A toy quadcopter needs a top that the pilot can see in the air and that works the power switch. Rotors stand at x, y = ±80 mm; x runs aft, z up from the ground. At z = 35 it meets a belly 139.5 by 59.8 mm, with a 10.6 mm camera barrel (nose) and a 3 mm lamp (tail). It helps to hold both by their flanges: the camera's is 14 mm square and 1 mm thick, with its back at x = -65.6; the lamp's is 3.8 mm across and 1 mm thick, from x = 66.3. Arm tops up to 27 mm wide and z = 44 enter it 51° (front) and 55° (rear) off the long axis. Screws of 1.7 mm rise to z = 41.7 through a deck at z = 36, at (-15.5, ±25.3) and (26.3, ±24.4). Plugs reach z = 48.6 at x = -6.5 and 14.5, y = ±13.5, with leads above. The switch's knob, at (14.5, 0, 45.5), moves 0.25 mm at 1.6 N. A tail panel (top z = 48.4) shows from x = 36 to 62, held at (45, ±6). Propellers sweep over the sides at z = 67. Yearly need: 100,000.

Orange ABS, injection moulded with 1 mm walls, gives a bright shell that needs no paint. A raised spine peaks at z = 55.7. It leaves about 4 mm over the plugs for their leads and stays well under the propellers.

The power button is part of the roof: a keyhole-shaped tongue cut free by a 0.7 mm slit and rooted at x = 25. A stem under it ends 0.3 mm above the knob, so the button moves 0.55 mm in all. The tongue is 5 mm wide, 1 mm thick and 10.5 mm long to the stem. It takes about 1.3 N to bend, at 0.75% strain, so the finger pushes with about 3 N. That saves a separate button.

Bosses for the shell screws run into the side walls and give 5.7 mm of thread. The tail panel seats from below, which hides its screws. The sides have 3.5° of draft. The nose under the brow is undercut and needs one slide. The brow itself is solid, about 3 mm thick, and the screw bosses are 3.4 mm thick where they join the sides. Against 1 mm walls these spots set the cooling time and will show slight sinks outside.

The part in CadQuery (millimetres):

```python
"""Canopy."""

import math
import cadquery as cq

ROTOR = 80  # each rotor axis from the middle, both ways
FRONT_ARM, REAR_ARM = 51, 55  # degrees off the long axis
SEAM = 35  # the level joint of all shells
WALL = 1.0
RIB = 0.95
DRAFT = 1.0
GAP = 0.1  # between mouldings that lie side by side
CORNERS = {"front left": (-1, -1, FRONT_ARM), "rear left": (1, -1, REAR_ARM),
           "rear right": (1, 1, REAR_ARM), "front right": (-1, 1, FRONT_ARM)}
NOSE = [(-68.5, 8), (-67, 15.5), (-57.5, 26.2), (-14.8, 29.5)]
WAIST = [(-8.8, 24.3), (-5.2, 23.5), (15, 23.5)]
TAIL = [(29.2, 29.9), (66.7, 23.8), (70.5, 19.2), (71, 10)]
BLENDS = {WAIST[0]: -5, WAIST[1]: -8, WAIST[2]: -14, TAIL[1]: 6, TAIL[2]: 6}  # corner radii; hollow ones are negative
CANOPY_DRAFT, LEDGE_Z, CANOPY_TOP = 3.5, 46, 58
SHOULDER = [(-72, 21, 46.3), (-53, 21, 47.3), (-34, 21.5, 49.5), (-15, 22, 50.5), (4, 22.4, 50.5)]  # x, y of the round's centre, top
SHOULDER_R, SHOULDER_LEAN = 7, 20
CROWN = [(-76, 47.3), (-54, 51.5), (-32, 54.1), (-10, 55.3), (12, 55.7), (34, 55.2), (56, 53.2)]  # x, z along the spine
CROWN_R = 85
SPINE_FRONT = [(-70, 8), (-68.5, 15.5), (-54.3, 22.6), (-30, 24.1), (58, 28)]
SPINE_BASE, SPINE_DRAFT = 45.8, 9
SPINE_REAR = [(27, 17), (53.6, 12)]  # the middle and the end of its curved flank
SPINE_ROOT_Y, SPINE_END_R = 19.3, 5
BROW_Z, BROW_DRAFT = 40, 24
DECK = [(1, 19.5, 50), (13, 23.5, 50.9), (25, 28, 51.3), (37, 28.5, 51.2), (49, 26.3, 50.9), (61, 24, 50.6), (67, 23, 49.8), (73, 22, 47)]  # x, half width, crown
DECK_FALL = [(0, 0), (0.4, 0.08), (0.7, 0.5), (1, 2.1), (1.25, 4.6)]  # share of the half width, drop
CHEEK = [(-58.2, 25.6), (-57.2, 26.9), (-51, 27.9), (-50.4, 26.2), (-52, 23.5)]
CHEEK_PROUD, SPINE_EDGE, DECK_EDGE = 0.6, 0.6, 1
OPENING = [(36, 16.7), (62, 15.3)]  # round the tail panel
OPENING_R, PANEL_Z = 3, 48.4
BUTTON_X = 14.5
BUTTON_R = 6.2
TONGUE_END = 25
TONGUE_W = 6.4
SLIT = 0.7
BUTTON_RING, BUTTON_RING_H = (3.1, 3.8), 0.25
ARM = [(-16.5, 8.2, 38.3, 5.2, 41.6), (-90, 13.6, 41.8, 8.4, 44.3)]  # u, half width, shoulder z, half width of the top, top z
ARM_RAMP = (-12, 7.6, 37.4, 4.8, 39.8)
NUB_R = 1.6
CRUSH = 0.09
SMALL, LARGE = (1.4, 2.7, 1.16, 1.1, 1.6), (1.7, 3.2, 1.41, 1.35, 1.9)  # thread, head, head height, pilot, clearance hole
SHORT_SCREW_L = 5
SHELL_SCREW_L = 8
SHELL_SCREWS = [(-15.5, 25.3), (26.3, 24.4)]  # and their mirror images
SHELL_BOSS_TIES = [(-15, 28.6), (25.2, 27.2)]  # where each boss runs into the wall
SHELL_SEAT = 33.7
CANOPY_BOSS_R = 1.7
PANEL_SCREW = (45, 6)
DECK_TOP = SEAM + WALL
BOARD = (40, 34, 1)
BOARD_Z = 39.5
SWITCH_H = 5
STEM_GAP = 0.3
STEM_R = 1.1
LAMP_X = 66.3
LAMP_D = 3
LAMP_L = 5.2
LAMP_FLANGE = (3.8, 1)
BEZEL_X = -65.6
BEZEL_R = 5.3
BEZEL_FLANGE = 14
BEZEL_RIB_Y, BEZEL_RIB_L = 6.3, 7  # two ribs in each shell pinch the flange and back it


def tan(degrees):
    return math.tan(math.radians(degrees))


def on_line(a, b, y):
    """The point at y on the line through a and b."""
    return a[0] + (b[0] - a[0]) * (y - a[1]) / (b[1] - a[1]), y


def outline(points, inset=0.0):
    """A polygon with each side moved inward by inset."""
    corners = [cq.Vector(*p) for p in points]
    if sum(a.cross(b).z for a, b in zip(corners, corners[1:] + corners[:1])) < 0:
        corners.reverse()
    moved = []
    for before, here, after in zip(corners[-1:] + corners, corners, corners[1:] + corners[:1]):
        a, b = (cq.Vector(0, 0, 1).cross(way).normalized() for way in (here - before, after - here))
        moved.append(here + (a + b) * (inset / (1 + a.dot(b))))
    return cq.Face.makeFromWires(cq.Wire.makePolygon(moved, close=True))


def both_sides(half):
    return [(x, -y) for x, y in half] + half[::-1]


def body_plan(half, inset):
    """Both sides of a stretch of the body's outline, with its corners blended."""
    plan = outline(both_sides(half), inset)
    for (x, y), r in BLENDS.items():
        if (x, y) in half:
            corners = [min(plan.Vertices(), key=lambda v: math.hypot(v.X - x, v.Y - side * y)) for side in (1, -1)]
            plan = plan.fillet2D(abs(r - inset), corners)
    return plan


def prism(plan, z0, z1, angle):
    """The plan at z0, drawn up or down to z1; it narrows on the way by the draft angle.

    plan(inset) gives the profile with its sides moved inward by inset.
    """
    ends = [(0, z0), (abs(z1 - z0) * tan(angle), z1)]
    sections = [plan(inset).outerWire().translate(cq.Vector(0, 0, z)) for inset, z in ends]
    return cq.Workplane(obj=cq.Solid.makeLoft(sections, True))


def peg(x, y, r, z0, z1):
    """A round boss of radius r at its free end z1, hanging from z0."""
    return cq.Solid.makeCone(r, r + (z0 - z1) * tan(DRAFT), z0 - z1, cq.Vector(x, y, z1))


def rib(x0, x1, y0, y1):
    """A rib of the given sizes at the seam, rooted in the roof."""
    corners = [(x0, y0), (x1, y0), (x1, y1), (x0, y1)]
    return prism(lambda d: outline(corners, d), SEAM, CANOPY_TOP, -0.5)


def across(x, points):
    """A section square to x through points (y, z)."""
    return cq.Wire.makePolygon([cq.Vector(x, y, z) for y, z in points], close=True)


def pod_place(corner):
    """An arm's own place in the aircraft: u runs outward along the arm from the rotor's axis, v across it."""
    sx, sy, angle = CORNERS[corner]
    return cq.Location((sx * ROTOR, sy * ROTOR, 0), (0, 0, 1), math.degrees(math.atan2(sy * tan(angle), sx)))


def shoulder_roof(t):
    sections = []
    for x, y, top in SHOULDER:
        r, z, lean = SHOULDER_R - t, top - SHOULDER_R, math.radians(SHOULDER_LEAN)
        round_ = [(y + r * math.cos(a), z + r * math.sin(a)) for a in (lean, (lean + math.pi / 2) / 2, math.pi / 2)]
        foot = (round_[0][0] + (round_[0][1] - 30) * math.tan(lean), 30)
        right, left = ([cq.Vector(x, side * v, h) for v, h in (foot, *round_)] for side in (1, -1))
        sections.append(cq.Wire.assembleEdges([
            cq.Edge.makeLine(left[0], right[0]),
            cq.Edge.makeLine(right[0], right[1]),
            cq.Edge.makeThreePointArc(*right[1:]),
            cq.Edge.makeLine(right[3], left[3]),
            cq.Edge.makeThreePointArc(*left[:0:-1]),
            cq.Edge.makeLine(left[1], left[0]),
        ]))
    return cq.Solid.makeLoft(sections)


def arched(x, points):
    """A section square to x: a smooth arch through half its points (y, z), closed underneath."""
    arch = [cq.Vector(x, -y, z) for y, z in points[:0:-1]] + [cq.Vector(x, y, z) for y, z in points]
    feet = [arch[-1], cq.Vector(x, arch[-1].y, 30), cq.Vector(x, arch[0].y, 30), arch[0]]
    top = cq.Edge.makeSpline(arch, parameters=[p.y / arch[-1].y for p in arch])
    return cq.Wire.assembleEdges([top, *(cq.Edge.makeLine(a, b) for a, b in zip(feet, feet[1:]))])


def crown_roof(t):
    return cq.Solid.makeLoft([arched(x, [(y, z - t - y * y / (2 * CROWN_R)) for y in (0, 12, 24, 36)]) for x, z in CROWN])


def deck_roof(t):
    return cq.Solid.makeLoft([arched(x, [(share * w, z - 1.1 * t - drop) for share, drop in DECK_FALL]) for x, w, z in DECK])


def spine_tail(t, inset):
    """The tapering tail of the spine, with its curved flanks moved inward by inset."""
    scoop = [on_line(NOSE[-1], WAIST[0], y) for y in (34, SPINE_ROOT_Y)]
    corners = outline(both_sides([(-80, 34), *scoop, *SPINE_REAR]), t).Vertices()
    root, middle, end = sorted((v.toTuple() for v in corners if v.Y > 0))[-3:]
    arc = cq.Edge.makeThreePointArc(cq.Vector(*root), cq.Vector(*middle), cq.Vector(*end))
    centre, r = arc.arcCenter(), arc.radius() - inset

    def flank(x, side):
        return x, side * (centre.y + math.sqrt(r**2 - (x - centre.x) ** 2))

    rear = end[0] - inset
    wire = (
        cq.Workplane()
        .moveTo(*flank(centre.x, 1))
        .threePointArc(flank(middle[0], 1), flank(rear, 1))
        .lineTo(*flank(rear, -1))
        .threePointArc(flank(middle[0], -1), flank(centre.x, -1))
        .close()
        .val()
    )
    plan = cq.Face.makeFromWires(wire)
    return plan.fillet2D(SPINE_END_R - t - inset, [v for v in plan.Vertices() if v.X > rear - 1])


def spine_bounds(t):
    """The scoop at the waist and the tapering tail of the spine; ahead of the scoop it is wider than the body."""
    scoop = [on_line(NOSE[-1], WAIST[0], y) for y in (34, 12)]  # it runs on into the tail
    front = prism(lambda d: outline(both_sides([(-80, 34), *scoop]), t + d), SEAM, CANOPY_TOP, CANOPY_DRAFT)
    return front.union(prism(lambda d: spine_tail(t, d), SEAM, CANOPY_TOP, CANOPY_DRAFT))


def tail_deck(t):
    half = [on_line(WAIST[2], TAIL[0], 18.8), *TAIL]
    deck = prism(lambda d: body_plan(half, t + d), SEAM, CANOPY_TOP, CANOPY_DRAFT).intersect(deck_roof(t))
    if not t:
        deck = deck.faces(">Z").edges("not <X").fillet(DECK_EDGE)
    return deck


def canopy_body(t=0.0):
    """Shoulders, raised spine, waist and tail deck. Inside, the brow is left solid."""
    shoulder_end = on_line(NOSE[-2], NOSE[-1], 31)
    nose = both_sides([*NOSE[:-1], shoulder_end, (SPINE_FRONT[-1][0], 31)])
    front = prism(lambda d: outline(nose, t + d), SEAM, CANOPY_TOP, CANOPY_DRAFT)
    spine_inset = t - 2 * t * tan(SPINE_DRAFT)
    body = prism(
        lambda d: outline(both_sides(SPINE_FRONT), spine_inset + d), SPINE_BASE - 2 * t, CANOPY_TOP, SPINE_DRAFT
    ).intersect(crown_roof(t))
    if t:
        body = body.intersect(front)
    else:
        body = body.union(prism(lambda d: outline(both_sides(SPINE_FRONT[:3]), d), SPINE_BASE, BROW_Z, BROW_DRAFT))
    body = body.union(front.intersect(shoulder_roof(t))).intersect(spine_bounds(t))
    if not t:
        body = body.faces(">Z").edges().fillet(SPINE_EDGE)
    waist = [on_line(NOSE[-1], WAIST[0], 27.5), *WAIST, on_line(WAIST[2], TAIL[0], 26.5)]
    body = body.union(prism(lambda d: body_plan(waist, t + d), SEAM, LEDGE_Z - t, CANOPY_DRAFT))
    body = body.union(tail_deck(t))
    if not t:
        for side in (1, -1):
            cheek = [(x, side * y) for x, y in CHEEK]
            body = body.union(
                prism(lambda d: outline(cheek, d), SEAM, LEDGE_Z + 2, CANOPY_DRAFT / 2)
                .intersect(shoulder_roof(-CHEEK_PROUD))
            )
    return body


def arm_top(t=0.0):
    sections = []
    for u, half, shoulder, flat, top in (ARM_RAMP, *ARM):
        side = [(half - t, SEAM), (half - t - (shoulder - SEAM) * tan(2), shoulder - 0.4 * t), (flat - 0.4 * t, top - t)]
        sections.append(across(u, side + [(-y, z) for y, z in side[::-1]]))
    return cq.Solid.makeLoft(sections, True)


def mirrored(points):
    return [(x, side * y) for x, y in points for side in (1, -1)]


def nose_notch():
    return cq.Workplane("YZ", origin=(NOSE[0][0] - 0.9, 0, SEAM)).circle(BEZEL_R + GAP).extrude(2.6)


def bezel_ribs():
    """Two ribs from the roof to the seam, each with a slot that is a little tight on the camera holder's flange."""
    grip, lead_in = (WALL - CRUSH) / 2, 0.4
    slot = [(grip + lead_in, -0.5), (grip + lead_in, 0), (grip, 1.5 * lead_in), (grip, BEZEL_FLANGE / 2 + GAP / 2)]
    slot = (
        cq.Workplane("XZ", origin=(BEZEL_X - WALL / 2, 0, SEAM))
        .polyline(slot + [(-x, z) for x, z in slot[::-1]])
        .close()
        .extrude(BEZEL_FLANGE, both=True)
    )
    return [
        rib(NOSE[0][0], BEZEL_X + BEZEL_RIB_L, side * BEZEL_RIB_Y - RIB / 2, side * BEZEL_RIB_Y + RIB / 2).cut(slot)
        for side in (1, -1)
    ]


def lamp_rib():
    """It holds the lamp by its flange, and stands between its legs."""
    return rib(LAMP_X - 1.5, TAIL[-1][0], -RIB / 2, RIB / 2)


def lamp_room():
    place = (LAMP_X - GAP / 2, 0, SEAM)
    flange = cq.Workplane("YZ", origin=place).circle((LAMP_FLANGE[0] + GAP) / 2).extrude(LAMP_FLANGE[1] + GAP)
    return cq.Workplane("YZ", origin=place).circle((LAMP_D + GAP) / 2).extrude(LAMP_L).union(flange)


def tied_boss(centre, tie, r, z0, z1):
    """A boss that runs into the wall beside it."""
    way = cq.Vector(*tie) - cq.Vector(*centre)
    middle = cq.Vector(*centre) + way * 0.5

    def plan(inset):
        width = 2 * (r - inset)
        slot = cq.Workplane(origin=middle.toTuple()).slot2D(way.Length + width, width, math.degrees(math.atan2(way.y, way.x)))
        return cq.Face.makeFromWires(slot.val())

    return prism(plan, z1, z0, -0.5)


def arm_notches():
    arm = arm_top(-GAP)
    return [arm.moved(pod_place(corner)) for corner in CORNERS]


def opening_plan(inset=0.0):
    plan = outline(both_sides(OPENING), inset)
    return plan.fillet2D(OPENING_R - inset, sorted(plan.Vertices(), key=lambda v: v.X)[-2:])


def tail_opening():
    return prism(opening_plan, PANEL_Z, CANOPY_TOP, 0).cut(spine_bounds(-GAP))


def tongue(inset):
    place = (BUTTON_X, 0, CANOPY_TOP - 5)
    length = TONGUE_END - BUTTON_X + inset
    strip = cq.Workplane(origin=place).center(length / 2, 0).rect(length, TONGUE_W - 2 * inset).extrude(5)
    return (
        cq.Workplane(origin=place)
        .circle(BUTTON_R - inset)
        .extrude(5)
        .union(strip)
        .edges("|Z")
        .filter(lambda e: BUTTON_X < e.Center().x < TONGUE_END - 1)
        .fillet(2 + inset)
    )


def make_canopy():
    """The orange top shell; the power button is a tongue in its roof."""
    stem_z = BOARD_Z + BOARD[2] + SWITCH_H + STEM_GAP
    fittings = prism(lambda d: opening_plan(d - 1.5), PANEL_Z, CANOPY_TOP, 0).cut(spine_bounds(RIB))
    for fitting in (
        *(tied_boss(centre, tie, CANOPY_BOSS_R, CANOPY_TOP, DECK_TOP)
          for centre, tie in zip(mirrored(SHELL_SCREWS), mirrored(SHELL_BOSS_TIES))),
        *(peg(x, y, NUB_R, CANOPY_TOP, PANEL_Z) for x, y in mirrored([PANEL_SCREW])),
        *bezel_ribs(),
        lamp_rib(),
        peg(BUTTON_X, 0, STEM_R, CANOPY_TOP, stem_z),
    ):
        fittings = fittings.union(fitting)
    fittings = fittings.intersect(canopy_body(WALL / 2))

    dot = cq.Workplane(origin=(BUTTON_X, 0, CANOPY_TOP)).circle(STEM_R).extrude(-8)
    ring = (
        cq.Workplane(origin=(BUTTON_X, 0, CANOPY_TOP))
        .circle(BUTTON_RING[1])
        .circle(BUTTON_RING[0])
        .extrude(-8)
        .union(dot)
        .intersect(crown_roof(-BUTTON_RING_H))
    )

    shell_pilots = (
        cq.Workplane(origin=(0, 0, SEAM))
        .pushPoints(mirrored(SHELL_SCREWS))
        .circle(LARGE[3] / 2)
        .extrude(SHELL_SEAT + SHELL_SCREW_L + 1 - SEAM)
    )
    panel_pilots = (
        cq.Workplane(origin=(0, 0, PANEL_Z))
        .pushPoints(mirrored([PANEL_SCREW]))
        .circle(SMALL[3] / 2)
        .extrude(SHORT_SCREW_L + 0.6 - WALL)
    )

    canopy = canopy_body().union(ring).cut(canopy_body(WALL))
    for notch in (*arm_notches(), nose_notch()):
        canopy = canopy.cut(notch)
    return (
        canopy.union(fittings)
        .cut(tail_opening())
        .cut(lamp_room())
        .cut(tongue(0).cut(tongue(SLIT)))
        .cut(shell_pilots)
        .cut(panel_pilots)
    )


result = make_canopy()
```
